The landing gear of a spray drone has two ladders, each with a pair of parallel legs in 18 mm aluminium tube, 130 mm between axes. This piece ties the pair together, centred 132 mm up the legs from the skid's axis.

When a skid catches in stubble during a 2 g landing, the legs try to lean fore and aft; allow 13 N m at each leg, in the plane of the pair. It is slid on from the legs' upper ends and must then stay put without a hole in the tubes, which are most stressed on landing. Weight matters, as everywhere on an aircraft. Mud, spray and hosing are normal. We need 6,000 a year.

With no holes allowed, the rung has to clamp. Each end is a collar 24 mm tall and 23.5 mm across, with a 2 mm slit toward the middle. An M3 screw and nut across the slit, 15 mm inboard of the leg, draw it shut. The bore is 18 mm at mid-height and opens slightly toward both ends, so it slides on and the mould's two halves let go.

The bar between is 12 mm wide and 15 mm high, with the height in the plane of the load. Three windows, 27 x 6 mm, leave two 3 mm webs. These have 2 × 3 × 15² / 6 = 225 mm³. At the outer window's end, 43.5 mm from the middle, the moment is 13 × 43.5 / 65 = 8.7 N m, or 39 MPa.

Bar and collars are one moulding in PA6-GF30, drawn along the legs, which also forms windows and slits. Only the screw holes need a side core.

The model, in FreeCAD:

```python
"""Lower rung. Origin midway between the legs, 132 mm up them from the skid's axis; z runs along the legs, y fore and aft."""

import math
import FreeCAD as App
import Part
from FreeCAD import Vector

DRAFT = 1.0  # walls and bosses of mouldings
RIB_DRAFT = 0.6  # ribs and cored holes
M3_CLEAR = 3.4
SCREW_BOSS = 7.5
SIDES = (1, -1)
LEG_Y = 65  # the legs stand this far ahead of the centre and behind it
LEG_D = 18
FITTING_D = 23
RUNG_WINDOW, RUNG_WINDOW_PITCH, RUNG_SLIT = 27, 30, 2
RUNG_COLLAR = 24
RUNG_HEIGHT = 15
RUNG_WIDTH = 12
RUNG_SCREW_Y = 50


def lean(length, draft=DRAFT):
    """How far a drafted wall moves sideways over that length."""
    return abs(length) * math.tan(math.radians(draft))


def drafted(width, length, y, z1, draft=DRAFT):
    """A block of width by length, centred on y at z = 0 and extruded to z1; it narrows by the draft on its way."""
    a, b, by = width / 2, length / 2, lean(z1, draft)
    block = Part.makeWedge(-a, 0, -b, -b + by, -a + by, a, abs(z1), b, b - by, a - by)
    block.Placement = App.Placement(Vector(0, y, 0), App.Rotation(Vector(1, 0, 0), math.copysign(90, z1)))
    return block


def peg(d, z1, y, draft=DRAFT):
    """A boss, d across at z = 0, that narrows by the draft toward z1."""
    return Part.makeCone(d / 2, d / 2 - lean(z1, draft), abs(z1), Vector(0, y, 0), Vector(0, 0, z1))


def hole(d, x, y):
    """A cylinder along x, from -x to x."""
    return Part.makeCylinder(d / 2, 2 * x, Vector(-x, y, 0), Vector(1, 0, 0))


def tube_seat(mouth, y):
    """The cored seat of an 18 mm tube, with its lead-in."""
    r, way = LEG_D / 2, math.copysign(1, mouth)
    wide = r + lean(mouth, 0.52)
    seat = Part.makeCone(r, wide, abs(mouth) - 0.6, Vector(0, y, 0), Vector(0, 0, way))
    lead_in = Part.makeCone(wide, wide + 0.6, 0.6, Vector(0, y, mouth - way * 0.6), Vector(0, 0, way))
    return seat.fuse(lead_in)


def rung_blank():
    """A bar with three windows and a slit collar at each end, and the clamp screws' holes."""
    solids, tools = [], []
    for s in SIDES:
        solids += [peg(FITTING_D + 0.5, s * RUNG_COLLAR / 2, t * LEG_Y) for t in SIDES]
        solids.append(drafted(RUNG_WIDTH, 2 * LEG_Y, 0, s * RUNG_HEIGHT / 2, RIB_DRAFT))
    solids += [hole(SCREW_BOSS, RUNG_WIDTH / 2 + 0.2, t * RUNG_SCREW_Y) for t in SIDES]
    for s in SIDES:
        tools += [drafted(6, RUNG_WINDOW, y, s * RUNG_COLLAR, -DRAFT)
                  for y in (-RUNG_WINDOW_PITCH, 0, RUNG_WINDOW_PITCH)]
        tools += [drafted(RUNG_SLIT, 18, t * RUNG_SCREW_Y, s * RUNG_COLLAR, -DRAFT) for t in SIDES]
        tools += [tube_seat(s * RUNG_COLLAR / 2, t * LEG_Y) for t in SIDES]
    tools += [hole(M3_CLEAR, LEG_D, t * RUNG_SCREW_Y) for t in SIDES]
    blank = solids[0].multiFuse(solids[1:]).removeSplitter()
    return blank.cut(tools).removeSplitter()


result = rung_blank()
Part.show(result)
```
